- 100,000 a year, to clamp a 4 mm oil tube in a distributor's outlet by squeezing a double-cone sleeve onto it.
- Datum: the outlet's outer face, depths inward.
- Outlet: hexagon socket 8.1 mm across flats at the mouth, M8x1 full thread from 3.5 to 10, then a 7 mm bore to 13.
- Sleeve: 6 mm across, 4.5 at its ends, 4.5 long, 30° half angle. Its outer end lies 9.4 deep before tightening.
- The nut ships finger tight and must then have 1.5 turns left.
- Some tubes wear a protective wire spring just under 6 mm across, whose end should sit inside the nut.
- Outlets are 16 mm apart; a spanner must fit between them.
- Tightening torque 4 Nm at most. Oil, -10 to 50 °C.

A threaded piece with a through bore, 100,000 times a year, suits turning from brass C360 bar, with the hexagon milled last.

The tip carries a 30° cone from 5.5 to 4.1 mm, which meets the sleeve's end and closes it on the tube. It is relieved to 6.6 mm, so it enters the 7 mm bore below the thread.

The shank is 11.7 mm long. With the cone resting on the sleeve, the hexagon stands 1.5 mm off the outlet's face, which is the 1.5 turns asked for at 1 mm pitch.

The hexagon is 10 mm across flats and 5.7 mm high. Its corners are turned to 11.4 mm, leaving at least 4.6 mm between neighbours for the spanner. A 6 mm counterbore, 4.8 mm deep, takes the wire spring, and its mouth opens to 7.2 mm to lead it in.

CAD program (FreeCAD, mm):

```python
"""Tube nut. Origin under the hexagon; the cone in its tip closes the sleeve on the tube."""

from math import cos, radians, sin, tan

import FreeCAD as App
import Part
from FreeCAD import Vector

M8 = 8
THREAD_CHAMFER = 0.7
TAP_LEAD, TAP_ROOM = 1.5, 1.5  # of a bottoming tap, form E; under its tip
CONE = 30
DRILL_POINT = 140
FLANGE_H = 1.8
OUTLET_THREAD = 10 + TAP_LEAD
OUTLET_SEAT_D = 5.5
OUTLET_TUBE_D = 4.1
NUT_AF, NUT_H, NUT_CORNER_D, NUT_CROWN_D, NUT_GAP, HEX_CHAMFER = 10, 5.7, 11.4, 9.8, 1.5, 0.5
GUARD_D, GUARD_MOUTH_D = 6, 7.2  # the mouth takes the tube's spring guard
GUARD_L, NUT_TIP_D, NUT_TIP_L = 4.8, 6.6, 1.2
SLEEVE_END_D = 4.5
SLEEVE_L = 4.5
SLEEVE_SUNK = (OUTLET_SEAT_D - SLEEVE_END_D) / 2 / tan(radians(CONE))
SLEEVE_AT = FLANGE_H - OUTLET_THREAD - TAP_ROOM - SLEEVE_SUNK
NUT_AT = FLANGE_H + NUT_GAP
NUT_SHANK_L = NUT_AT - SLEEVE_AT - SLEEVE_L + SLEEVE_SUNK


def cone_depth(large, small, half_angle=CONE):
    """Length of a seat, lead-in or drill point between two diameters."""
    return (large - small) / 2 / tan(radians(half_angle))


def turned(points):
    """A solid of revolution about the z axis, from (diameter, height) points."""
    profile = [Vector(0, d / 2, h) for d, h in points]
    face = Part.Face(Part.makePolygon(profile + profile[:1]))
    return face.revolve(Vector(0, 0, 0), Vector(0, 0, 1), 360)


tip = -NUT_SHANK_L
nut = turned([(0, tip), (NUT_TIP_D, tip), (NUT_TIP_D, tip + NUT_TIP_L), (M8, tip + NUT_TIP_L + THREAD_CHAMFER), (M8, 0), (NUT_CROWN_D, 0),
              (NUT_CORNER_D, HEX_CHAMFER), (NUT_CORNER_D, NUT_H - HEX_CHAMFER), (NUT_CROWN_D, NUT_H), (0, NUT_H)])

# the hexagon runs the full length, as the shank lies within its flats
corner_r = NUT_AF / 2 / cos(radians(30))
corners = [Vector(corner_r * cos(radians(60 * i)), corner_r * sin(radians(60 * i)), tip) for i in range(6)]
hexagon = Part.Face(Part.makePolygon(corners + corners[:1])).extrude(Vector(0, 0, NUT_H - tip))
nut = nut.common(hexagon)

bore = turned([(0, tip), (OUTLET_SEAT_D, tip), (OUTLET_TUBE_D, tip + cone_depth(OUTLET_SEAT_D, OUTLET_TUBE_D)),
               (OUTLET_TUBE_D, NUT_H - GUARD_L - cone_depth(GUARD_D, OUTLET_TUBE_D, DRILL_POINT / 2)), (GUARD_D, NUT_H - GUARD_L),
               (GUARD_D, NUT_H - cone_depth(GUARD_MOUTH_D, GUARD_D, 45)), (GUARD_MOUTH_D, NUT_H), (0, NUT_H)])
nut = nut.cut(bore)

result = nut.removeSplitter()
Part.show(result)
```
